- Closes the rear end of a vacuum drying chamber and stops its shelves when they are pushed home.
- Chamber wall: stainless 304, 2.5 mm thick, 300 x 275 mm inside with 25 mm corners. This part closes its end edge.
- Outside pressure: 0.101 MPa at full vacuum, or 8.3 kN over the inside area. Strength factor 2 at 250 °C.
- Four upright steel bars, 4 mm thick and 275 mm long, stand against the outer face at 30 and 90 mm either side of the middle. They carry the load across the height.
- The pump connection has a 14 mm spigot, 105 mm below the middle, joined leak-tight.
- Inside: solvent vapour, and wiping with alcohol.
- Make 1,000 a year.

With the bars in place, the wall only has to span the gaps between them. The widest is at the sides, from a bar's face to the chamber wall: 150 - 92 = 58 mm. In 2.5 mm sheet, taken as a fixed strip, that gives 0.101 x 58² / (2 x 2.5²) = 27 MPa. Stainless 304 keeps about 120 MPa at 250 °C, so this bending alone leaves a factor of about 4. The wall also bends along with the bars, and the two together are to be tested. Sheet of 1.5 mm would see 76 MPa and miss the factor of 2.

The chamber's wall is also 2.5 mm of 304, so both edges take the weld's heat alike.

The plate is laser cut to 305 x 280 mm with 27.5 mm corners, flush with the outside of the wall. The seam can then be welded from outside, all the way round. A 14.2 mm hole takes the spigot with 0.1 mm all round, close enough to weld tight. The steel is passivated with the finished chamber and left bare, as vapour touches it.

The model, in OpenSCAD:

```openscad
// Back wall.

$fn = 192;

ROOM_W = 300;
ROOM_H = 275;
ROOM_R = 25;
WALL = 2.5;
PORT = [0, -105];  // on the back wall
STUB_SPIGOT = 14;

eps = 0.01;

module plate(w, h, r, t) {
    linear_extrude(t)
        offset(r)
            square([w - 2 * r, h - 2 * r], center = true);
}

// Outline that stands off the chamber's inside.
module round_room(by, t) {
    plate(ROOM_W + 2 * by, ROOM_H + 2 * by, ROOM_R + by, t);
}

difference() {
    round_room(WALL, WALL);
    translate([PORT[0], PORT[1], -eps])
        cylinder(r = STUB_SPIGOT / 2 + 0.1, h = WALL + 2 * eps);
}
```
